On a glove that bends the fingers with air, each digit's actuator pushes back against a rigid block on the back of the hand. This part anchors that block to the glove's stretch cloth.

Datum: cloth surface z = 0, block centre y = 0, y toward the fingertip.

- Block: sole 15 mm wide and 14 mm long, lying 1.2 mm above the cloth. Above the sole, from z = 2.9 mm, the block is open at both sides, between end walls 1.7 mm thick.
- Load: up to 10.5 N rearward at z = 12 mm, reversing to about 7 N forward under suction.
- An air fitting 14 mm in diameter, centred at z = 12 mm, projects behind the block.
- The moving folds start at y = 7 mm; keep clear of them.
- Neighbouring digits lie 20 mm apart.
- The cloth flexes with the hand and touches skin below.

Quantity: 250,000 a year.

The rearward push tries to tip the block about its rear edge: 9 N x 12 mm = 108 N mm in normal use, and 126 N mm at the peak of 10.5 N. A stitch row at y = 5 mm, 12 mm ahead of that edge, holds it with 9 N, or 10.5 N at the peak. A second row at y = -9 mm holds the heel, which runs 4 mm out behind the block.

TPU suits this because a needle goes through it and it gives with the hand. It is injection moulded, parted at its flat underside.

The plate is 18 x 18 mm and 1.2 mm thick. Each row lies in a groove 0.3 mm deep, so the front thread stays below the sole when the block is bonded over it. Gussets 1.4 mm thick at the plate rise to 7 mm on both sides. They leave 0.1 mm of play a side at the plate and locate the block for bonding by the edges of its sole. They do not brace it higher up: above z = 2.9 mm they stand beside its open sides and touch nothing, so the bond under the sole holds it sideways. The air's load has no sideways part, so they need not brace it there; their upper part only guides the sole down to its place. TPU clings to the mould, and gussets with upright faces would drag as they leave it, so their inner and outer faces have 1 degree of draft. Over the 5.8 mm above the plate each face gives up 0.1 mm: the gusset is 1.2 mm thick at the top, and the play there is 0.2 mm. At the sole's upper edge, z = 2.9 mm, the play is still only 0.13 mm, so the sole is located as closely as it needs.

The part in CadQuery (millimetres):

```python
"""Root foot. It is sewn down at heel and toe, in two grooves, before the block is bonded over the toe's row.
The thrust tips the block about its rear edge with 110 N mm, which the toe's row holds with 9 N."""

import cadquery as cq

GLUE = 0.1  # play a side in glued seats
STRIP_W = 18
STRIP_T = 1.2
ROOT_W = 15
ROOT_L = 14
HEEL_L, GUSSET_H = 4, 7
DRAFT = 1  # degrees, on the gussets' inner and outer faces
FOOT_ROWS, ROW_GROOVE = (-9, 5), (10, 1, 0.3)  # the stitch rows at a root foot's heel and toe

side = (STRIP_W - ROOT_W) / 2 - GLUE
profile = [(ROOT_L / 2 - 1, STRIP_T), (1, GUSSET_H), (-1, GUSSET_H), (1 - ROOT_L / 2, STRIP_T)]
web = (
    cq.Workplane("YZ")
    .polyline(profile)
    .close()
    .extrude(STRIP_W, both=True)
    .edges("|X")
    .edges(">Z")
    .fillet(0.8)
)
gusset = (  # it thins toward the top, to leave the mould
    cq.Workplane("XY", origin=(0, 0, STRIP_T))
    .center((STRIP_W - side) / 2, 0)
    .rect(side, ROOT_L)
    .extrude(GUSSET_H, taper=DRAFT)
    .intersect(web)
)

grooves = (
    cq.Workplane("XY", origin=(0, 0, STRIP_T - ROW_GROOVE[2]))
    .pushPoints([(0, y) for y in FOOT_ROWS])
    .box(*ROW_GROOVE, centered=(True, True, False))
)
foot = (
    cq.Workplane("XY")
    .box(STRIP_W, ROOT_L + HEEL_L, STRIP_T, centered=(True, True, False))
    .edges("|Z")
    .fillet(1)
    .translate((0, -HEEL_L / 2, 0))
    .union(gusset)
    .union(gusset.mirror("YZ"))
    .cut(grooves)
)

result = foot
```
